At the back of a small robot drive, 400 times a year, this part closes the space round the brake, centres a tube bearing, carries an encoder reader and a circuit board, and leads the board's heat into the motor case. Taking the rear face of the drive's 66.4 mm flange as datum, a 62.9 mm neck stands 2 mm behind it, the 59 mm brake ends at 12.5 mm with three M3 threads on a 53 mm circle, the 48 mm reader must lie against a face at 24 mm with two M2 screws on a 41 mm circle, the 18 mm bearing runs from 24 to 28 mm, and the board's face is at 29.5 mm with three M2.5 screws on a 57 mm circle. Leads come out on two opposite sides about 26 mm from the axis, a soft heat pad presses on the back, and the whole drive must pass through a 67 mm bore. Counted anticlockwise as seen from the flange, the leads are at 90 and 270 degrees, the brake's threads at 60, 180 and 300, the reader's screws at 60 and 240, and the board's at 0, 120 and 240.

The reader only works if its distance from the encoder rings is right, so I make the cap a cup whose rim sits on the flange and whose floor is turned in relation to it, 24 mm deep. Its 63 mm bore centres on the neck. Outside it is 66.4 mm, which passes the 67 mm bore and leaves a wall of 1.7 mm.

The floor is 3 mm thick. That gives the countersunk screws their depth and spreads heat from the pad to the wall and on into the motor case; 6061-T6 conducts well enough for this. Three long screws into the brake pull the rim onto the flange. They are tightened to 0.5 N m only: the floor stands free 11.5 mm behind the brake, and a harder pull would bow it toward the encoder rings.

On the back I mill the face down round what must stand up: three 6 mm posts, 2.5 mm high, for the board, and a hub with a 2 mm wall round the bearing. Two notches, 12 mm wide and 11 mm deep, let the leads out through the floor and wall. The cap is anodised.

The model, in CadQuery:

```python
"""Small end cap. z = 0 is the back of the drive's gear unit; the flange's rear face, on which the rim sits, is at z = -33.5, and the cap's back looks down."""

import cadquery as cq

CLEAR = 3.4
SUNK_HEAD = 6.72  # ISO 10642
SLIP = 0.02  # play of the tube bearing in its seat, added to the bore

case_od, case_flange = 67, 5
stator, stack, coil = 60, 10, 4.5
tail_bearing = 18
plate, brake, brake_pcd = 7, 13, 53

PLATE_SHOULDER = 1
PLATE_FLANGE = 1.5
LEAD_ROOM = 3.5
RING_WIDTH = 4
RING_GAP = 0.5
READER_D = 48
READER = 1
READ_HEAD = 1
READER_PCD = 41
READER_SCREWS = (60, 240)
TAIL_WIDTH = 4
END_WALL = 1.5
END_FLOOR = 3
END_SCREWS = (60, 180, 300)
END_NOTCH = 12
END_NOTCH_DEPTH = 11
NOTCHES = (90, 270)
BOARD_GAP = 2.5
POST_PCD = 57
POSTS = (0, 120, 240)
POST_D = 6
POST_M = 2.5
BREAK = 0.3

stack_front = -case_flange - 1 - coil
stack_back = stack_front - stack
plate_front = stack_back - coil - 1
back = plate_front - plate
case_end = back + PLATE_SHOULDER
cap_rim = case_end - PLATE_FLANGE
brake_back = back - brake
fast = brake_back - RING_GAP  # where the two encoder rings are set
slow = fast - RING_WIDTH - RING_GAP
end_floor = slow - RING_WIDTH - RING_GAP - READ_HEAD - READER
end_back = end_floor - END_FLOOR
tube_end = end_floor - TAIL_WIDTH
lead_radius = stator / 2 - 4

od = case_od / 2 - 0.3
bore = stator / 2 + END_WALL
seat = (tail_bearing + SLIP) / 2
hub = tail_bearing / 2 + 2

# The cup, with the hub of the tube's bearing on its back
cap = (
    cq.Workplane("XZ")
    .polyline([
        (bore, cap_rim - BREAK),
        (bore + BREAK, cap_rim),
        (od - BREAK, cap_rim),
        (od, cap_rim - BREAK),
        (od, end_back),
        (hub, end_back),
        (hub, tube_end),
        (seat + BREAK, tube_end),
        (seat, tube_end + BREAK),
        (seat, end_floor - BREAK),
        (seat + BREAK, end_floor),
        (bore, end_floor),
    ])
    .close()
    .revolve(360, (0, 0, 0), (0, 1, 0))
)

# The posts of the board
posts = (
    cq.Workplane("XY", origin=(0, 0, end_back))
    .polarArray(POST_PCD / 2, POSTS[0], 360, len(POSTS))
    .circle(POST_D / 2)
    .extrude(-BOARD_GAP)
)
cap = cap.union(posts)

# Open ways for leads, from a radius out through the wall
notch_inner = max(lead_radius - LEAD_ROOM - 1, READER_D / 2 + 1)
notches = (
    cq.Workplane("XY", origin=(0, 0, end_back))
    .polarArray(notch_inner + stator / 4, NOTCHES[0], 360, len(NOTCHES))
    .slot2D(stator / 2, END_NOTCH)
    .extrude(END_NOTCH_DEPTH)
)
cap = cap.cut(notches)

# Countersunk clearance holes from the back, the heads sunk by 0.2
cap = (
    cap.copyWorkplane(cq.Workplane(cq.Plane((0, 0, end_back), (1, 0, 0), (0, 0, -1))))
    .polarArray(brake_pcd / 2, END_SCREWS[0], 360, len(END_SCREWS))
    .cskHole(CLEAR, SUNK_HEAD + 2 * (0.2 + 0.2), 90)
)

# Screw holes of the board's posts and of the reader
floor = cq.Workplane("XY", origin=(0, 0, end_floor))
cap = (
    cap.copyWorkplane(floor)
    .polarArray(POST_PCD / 2, POSTS[0], 360, len(POSTS))
    .hole(POST_M, END_FLOOR + BOARD_GAP)
)
cap = (
    cap.copyWorkplane(floor)
    .polarArray(READER_PCD / 2, READER_SCREWS[0], 360, len(READER_SCREWS))
    .hole(2, END_FLOOR)
)

result = cap
```
